Staff open a robot's cabinet door by a recessed handle that may hardly stand out from the door, since the robot passes close to people and beds. The door's outer skin has a 70.6 x 116.6 mm opening with 6 mm corners, and an inner skin, 1.5 mm thick, lies 17 mm behind the outer face, with two 5 mm holes for M4 x 10 screws 51 mm above and below the opening's middle. It takes a 300 N tug with gloved fingers and daily disinfectant, a keypad begins 89 mm above its middle, and we need 200 a year.

Fingers need something to hook behind, and that means an undercut. I mill the handle from 6061 in two set-ups: the back first, then the front pocket, with a T-shaped cutter to open the room behind its lips. At 200 a year that costs no tooling.

A 2 mm flange, 76 x 128 mm, hides the opening's edge and is all that stands proud. The 70 x 116 mm cup is 17 mm deep, so its back rests on the inner skin, which takes a tug through the screws. The screws come from behind into blind M4 threads, 10 mm deep, and nothing shows in front.

The mouth is 46 x 88 mm. Behind it the pocket widens to 64 mm, so fingers get 9 mm behind each lip and 14 mm of depth. The lips are 3 mm thick. With 300 N at the edge of one, over its 48 mm straight length, the stress is 300 x 9 / 72 = 38 MPa. Tumbling takes off the burrs before powder coating.

CAD program (build123d, mm):

```python
"""Door pull. The flange bears on z = 0."""

from build123d import *

SIDES = (-1, 1)
PULL_W = 76
PULL_H = 128
PULL_R = 6
PULL_CUP, PULL_POCKET, PULL_SCREW_PITCH = (70, 116, 17), (46, 88, 17), 102
PULL_GRIP, PULL_GRIP_R = (64, 84, 14), 18  # finger room behind the pocket's lips


def rod(d, start, end, points=((0, 0),), plane=Plane.XY, mode=Mode.ADD):
    """Cylinders square to a plane, between two heights over it."""
    with Locations([plane.location * Pos(u, v, (start + end) / 2) for u, v in points]):
        Cylinder(d / 2, abs(end - start), mode=mode)


def bore(d, start, end, points=((0, 0),), plane=Plane.XY):
    rod(d, start, end, points, plane, Mode.SUBTRACT)


def prism(sketch, start, end, plane=Plane.XY, mode=Mode.ADD):
    """A sketch extruded between two heights over a plane."""
    extrude(plane.offset(start) * sketch, amount=end - start, dir=plane.z_dir, mode=mode)


def window(sketch, start, end, plane=Plane.XY):
    prism(sketch, start, end, plane, Mode.SUBTRACT)


def rounded(length, width, r, *centres):
    with BuildSketch() as sketch:
        with Locations(*(centres or [(0, 0)])):
            RectangleRounded(length, width, r)
    return sketch.sketch


PULL_FLANGE, PULL_THREAD, PULL_DRILLED = 2, 10, 13
PULL_HOLES = [(0, s * PULL_SCREW_PITCH / 2) for s in SIDES]

back, floor = -PULL_CUP[2], PULL_FLANGE - PULL_POCKET[2]
with BuildPart() as pull:
    prism(rounded(PULL_W, PULL_H, PULL_R), 0, PULL_FLANGE)
    prism(rounded(*PULL_CUP[:2], PULL_R), back, 0)
    window(rounded(*PULL_POCKET[:2], PULL_R + 1), floor, PULL_FLANGE)
    window(rounded(*PULL_GRIP[:2], PULL_GRIP_R), floor, floor + PULL_GRIP[2])
    bore(4, back, back + PULL_THREAD, PULL_HOLES)
    bore(3.3, back, back + PULL_DRILLED, PULL_HOLES)

result = pull.part
```
